- Joins a hand grip to a flat steel bar on a hydraulic tool; two per tool, 300 a year.
- Datum: the M8 screw that crosses the bar, on the grip's axis.
- Bar: 11.5 mm thick, 30 mm wide, 8.5 mm hole, with a flat end 15 mm ahead of the screw and square to the grip. On one handle the bar leaves towards the rear, within 15° of the grip's axis. On the other it leaves at right angles to the grip.
- Grip: 37 mm across, with a central M8 thread 16 mm deep. A guard 2.5 mm thick lies between, and its near face is 28 mm ahead of the screw.
- A 4 mm dowel, 12 mm off the axis, stands 7.5 mm out of the guard. It lies on opposite sides on the two handles.
- Load: 300 N across the grip, 115 mm from the screw.
- Wet hands, daily hosing; keep it light.

One piece has to suit two bars that leave in different directions. So the slot, 11.6 mm wide, runs right across the body and out at the back. Its floor, 15 mm ahead of the screw, bears on the bar's flat end and stops the handle from turning.

I turn it from 6061 aluminium at 37 mm, the grip's own size, with a 10 mm radius at the rear for the palm. Slot and holes are milled, and the piece is polished and anodised.

The grip's screw goes in from the slot. Its head sits in a 14 mm pocket, 8.5 mm deep, clear of the bar, and 4.5 mm of floor holds it. The cross screw's head is sunk in one cheek and its thread is in the other, so no nut sticks out. Two dowel holes, 12 mm either side of the axis, let the same piece be used either way round.

The part in FreeCAD (millimetres):

```python
"""Knuckle."""

import FreeCAD as App
import Part
from FreeCAD import Vector
import math

STALK_W = 30
STALK_T = 11.5
M8_CLEAR = 8.5
BODY_D = 37
KNUCKLE_BACK, KNUCKLE_FRONT, KNUCKLE_SLOT, KNUCKLE_SEAT, SCREW_SINK, SCREW_ROOM = 24, 28, STALK_T + 0.1, 10, 8.5, 14
KEY_X = 12
KEY_D = 4
BACK_R = 10

HALF = STALK_W / 2

p1 = Vector(0, 0, -KNUCKLE_BACK)
p2 = Vector(BODY_D / 2 - BACK_R, 0, -KNUCKLE_BACK)
p3 = Vector(BODY_D / 2, 0, -KNUCKLE_BACK + BACK_R)
p4 = Vector(BODY_D / 2, 0, KNUCKLE_FRONT - 0.5)
p5 = Vector((BODY_D - 1) / 2, 0, KNUCKLE_FRONT)
p6 = Vector(0, 0, KNUCKLE_FRONT)
arc_mid = Vector(p2.x + BACK_R * math.sqrt(0.5), 0, p3.z - BACK_R * math.sqrt(0.5))

profile = Part.Wire([
    Part.LineSegment(p1, p2).toShape(),
    Part.Arc(p2, arc_mid, p3).toShape(),
    Part.LineSegment(p3, p4).toShape(),
    Part.LineSegment(p4, p5).toShape(),
    Part.LineSegment(p5, p6).toShape(),
    Part.LineSegment(p6, p1).toShape(),
])
body = Part.Face(profile).revolve(Vector(0, 0, 0), Vector(0, 0, 1), 360)

down = Vector(0, 0, -1)
slot = Part.makeBox(
    2 * BODY_D, KNUCKLE_SLOT, 2 * BODY_D,
    Vector(-BODY_D, -KNUCKLE_SLOT / 2, HALF - 2 * BODY_D),
)
screw_room = Part.makeCylinder(SCREW_ROOM / 2, 2 * BODY_D, Vector(0, 0, HALF + SCREW_SINK), down)

knuckle = body.cut(slot).cut(screw_room)
knuckle = knuckle.cut(Part.makeCylinder(M8_CLEAR / 2, 2 * BODY_D, Vector(0, 0, KNUCKLE_FRONT), down))
for x in (-KEY_X, KEY_X):
    knuckle = knuckle.cut(Part.makeCylinder((KEY_D + 0.02) / 2, 2 * BODY_D, Vector(x, 0, KNUCKLE_FRONT), down))

seat = Vector(0, KNUCKLE_SEAT, 0)
knuckle = (
    knuckle.cut(Part.makeCylinder(SCREW_ROOM / 2, BODY_D, seat, Vector(0, 1, 0)))
    .cut(Part.makeCylinder(M8_CLEAR / 2, KNUCKLE_SEAT, seat, Vector(0, -1, 0)))
    .cut(Part.makeCylinder(4, BODY_D, seat, Vector(0, -1, 0)))  # M8
)

result = knuckle.removeSplitter()
Part.show(result)
```
